We need a wheel that runs the ram of a bench press quickly to the work and back; it doesn't do the pressing. Datum: the hub's inner face, distances outward along the shaft.

It sits on an 18 mm shaft against a shoulder at 0, with a 6 × 6 × 16 mm key standing 2.5 mm proud. A 25 mm washer and an M6 screw clamp it at 21 mm. A grip with an M8 stud 14 mm long, its first 2 mm undercut and the rest threaded, screws into its outer face.

Turning takes 2.6 N·m, and one hand should manage it with under 50 N at the grip. Allow for a 150 N tug. The press's iron frame reaches 1.6 mm outward of the datum at about 65 mm from the axis, and fingers must pass it safely. It is handled all day with oily hands and is the piece a buyer touches first. Quantity: 4,000 a year.

With the grip at 65 mm radius, 2.6 N·m takes 40 N. That sets a rim of 148 mm diameter.

A flat wheel would leave no room for fingers beside the frame. Three dished spokes therefore carry the rim outward: its back face lies 27 mm from the datum, 25.4 mm clear of the iron. ISO 13854 asks 25 mm for a finger; a face at 25 mm from the datum would leave 23.4 mm, 1.6 mm short. The whole rim stands that far out, because turning 2 mm off the back of a nearer one would cut into the ends of the spokes.

Aluminium A356, cast in a permanent die, gives the dished spokes at no extra machining and polishes well. At 4,000 a year it repays the die. Spokes, hub and rim are drafted from a parting that follows the spokes. Hub and rim are turned afterwards. The rim's outer edges are rounded to 1.5 mm. Its inner edges, back and front, and those of the grip's boss are rounded to 1 mm, because fingers curl round them all day and sharp ones would hurt.

The hub is 34 mm across, which keeps about 4 mm of metal over the 2.8 mm keyway at its thinnest end. The rim is too narrow for the grip's thread, so it swells into a 17 mm boss, 14 mm deep, which takes all 12 mm of the grip's thread, or 1.5 thread diameters.

The part in FreeCAD (millimetres):

```python
"""Handwheel."""

import FreeCAD as App
import Part
from FreeCAD import Vector
from math import hypot, radians, sin, tan

M8 = 8
HUB_BORE = 18
KEY_W = 6
KEYWAY = 2.8
HUB_D = 34
HUB_L = 21
WHEEL_D, WHEEL_BACK, WHEEL_PARTING, WHEEL_FRONT, WHEEL_EDGE_R = 148, 27, 33, 44, 1.5  # the back leaves room for a finger beside the frame
FINGER_R = 1  # on the rim's inner edges and the boss, where fingers curl round them
RIM_BORE, LIP_BORE, LIP_H, WHEEL_DRAFT = 129, 137, 3, 5
SPOKES, SPOKE_ANGLE, SPOKE_ROOT = 3, 9, 13
SPOKE_RIDGE, SPOKE_BELLY, SPOKE_W, SPOKE_R = 6, 3, (13, 11), 1.5
CRANK_R, CRANK_BOSS_D, CRANK_BOSS_BACK = 65, 17, 30

Z_AXIS = Vector(0, 0, 1)


def symmetric(*half):
    """The corners of an outline, from those of its right half."""
    return [*half, *[(-x, y) for x, y in reversed(half)]]


def rounded(corners):
    """A closed wire through corners, each a point and its radius."""
    points = [point for point, _ in corners]
    bends = []
    for i, (point, radius) in enumerate(corners):
        if not radius:
            bends.append((point, None, point))
            continue
        back = (points[i - 1] - point).normalize()
        ahead = (points[(i + 1) % len(points)] - point).normalize()
        half = back.getAngle(ahead) / 2
        reach = radius / tan(half)
        middle = point + (back + ahead).normalize() * (radius / sin(half) - radius)
        bends.append((point + back * reach, middle, point + ahead * reach))

    edges = []
    for i, (start, middle, end) in enumerate(bends):
        if middle is not None:
            edges.append(Part.Arc(start, middle, end).toShape())
        edges.append(Part.LineSegment(end, bends[(i + 1) % len(bends)][0]).toShape())
    return Part.Wire(edges)


def turned(*corners):
    """A solid turned about Z, from the (x, z, radius) corners of its half section."""
    section = Part.Face(rounded([(Vector(x, 0, z), radius) for x, z, radius in corners]))
    return section.revolve(Vector(0, 0, 0), Z_AXIS, 360)


def spoke():
    """A ridged arm that rises from the hub to the rim."""
    rise = (WHEEL_PARTING - SPOKE_ROOT) / (RIM_BORE / 2 - HUB_D / 2)
    sections = []
    for r, w in zip((HUB_D / 2 - 3, LIP_BORE / 2 + 1), SPOKE_W):
        outline = symmetric((w / 4, -SPOKE_BELLY), (w / 2, -SPOKE_R), (w / 2, SPOKE_R), (2, SPOKE_RIDGE))
        z = SPOKE_ROOT + (r - HUB_D / 2) * rise
        sections.append(rounded([(Vector(r, x, z + y), SPOKE_R) for x, y in outline]))
    return Part.makeLoft(sections, True)


def wheel_casting(stock=0):
    """Hub, three dished spokes and rim, drafted both ways from a parting that follows the spokes."""
    lean, hub, bore, lip, rim = tan(radians(WHEEL_DRAFT)), HUB_D / 2, RIM_BORE / 2, LIP_BORE / 2, WHEEL_D / 2 + 2
    back, front = WHEEL_BACK - stock, WHEEL_FRONT + stock

    hub_solid = turned(
        (0, -stock, 0),
        (hub - (SPOKE_ROOT + stock) * lean, -stock, 0),
        (hub, SPOKE_ROOT, 5),
        (hub - (HUB_L + stock - SPOKE_ROOT) * lean, HUB_L + stock, 0),
        (0, HUB_L + stock, 0),
    )
    rim_solid = turned(
        (bore, WHEEL_PARTING, 5),
        # the back edges, of which the outer is turned away
        (bore + (WHEEL_PARTING - back) * lean, back, FINGER_R),
        (rim - 0.5, back, FINGER_R),
        (rim, WHEEL_PARTING, 0),
        (rim - 1, front, 0),
        (lip + stock * lean, front, 0),
        (lip - LIP_H * lean, WHEEL_FRONT - LIP_H, 5),
        (bore + 1, WHEEL_FRONT - 2 * LIP_H, 5),
    )

    arm = spoke()
    arms = [arm.rotated(Vector(0, 0, 0), Z_AXIS, SPOKE_ANGLE + i * 360 / SPOKES) for i in range(SPOKES)]
    wheel = hub_solid.multiFuse([rim_solid, *arms])

    # the seams where the spokes run into the hub and the rim
    def at_spoke_end(edge):
        centre = edge.CenterOfMass
        return isinstance(edge.Curve, Part.BSplineCurve) and not hub + 3 < hypot(centre.x, centre.y) < bore - 4

    wheel = wheel.makeFillet(SPOKE_R, [edge for edge in wheel.Edges if at_spoke_end(edge)])

    boss_r = CRANK_BOSS_D / 2
    boss = turned(
        (0, CRANK_BOSS_BACK, 0),
        (boss_r, CRANK_BOSS_BACK, FINGER_R),
        (boss_r, WHEEL_PARTING, 0),
        (boss_r - (front - WHEEL_PARTING) * lean, front, 0),
        (0, front, 0),
    )
    boss = boss.translated(Vector(CRANK_R, 0, 0)).rotated(Vector(0, 0, 0), Z_AXIS, SPOKE_ANGLE)
    return wheel.fuse(boss).removeSplitter()


wheel = wheel_casting().common(
    Part.makeCylinder(WHEEL_D / 2, 3 * WHEEL_FRONT, Vector(0, 0, -1.5 * WHEEL_FRONT))
)
outside = max(
    (face for face in wheel.Faces if isinstance(face.Surface, Part.Cylinder)),
    key=lambda face: face.Surface.Radius,
)
wheel = wheel.makeFillet(WHEEL_EDGE_R, [edge for edge in outside.Edges if edge.isClosed()])

front_face = max(wheel.Faces, key=lambda face: face.CenterOfMass.z)
inner = min(front_face.Wires, key=lambda wire: wire.Length)  # the inner outline of the front, round rim and boss
wheel = wheel.makeFillet(FINGER_R, inner.Edges)

bore = Part.makeCylinder(HUB_BORE / 2, WHEEL_FRONT)
keyway = Part.makeBox(HUB_BORE / 2 + KEYWAY, KEY_W, 2 * HUB_L, Vector(0, -KEY_W / 2, -HUB_L))
crank_hole = Part.makeCylinder(M8 / 2, 2 * WHEEL_FRONT, Vector(CRANK_R, 0, 0))
crank_hole = crank_hole.rotated(Vector(0, 0, 0), Z_AXIS, SPOKE_ANGLE)

result = wheel.cut(bore).cut(keyway).cut(crank_hole)
Part.show(result)
```
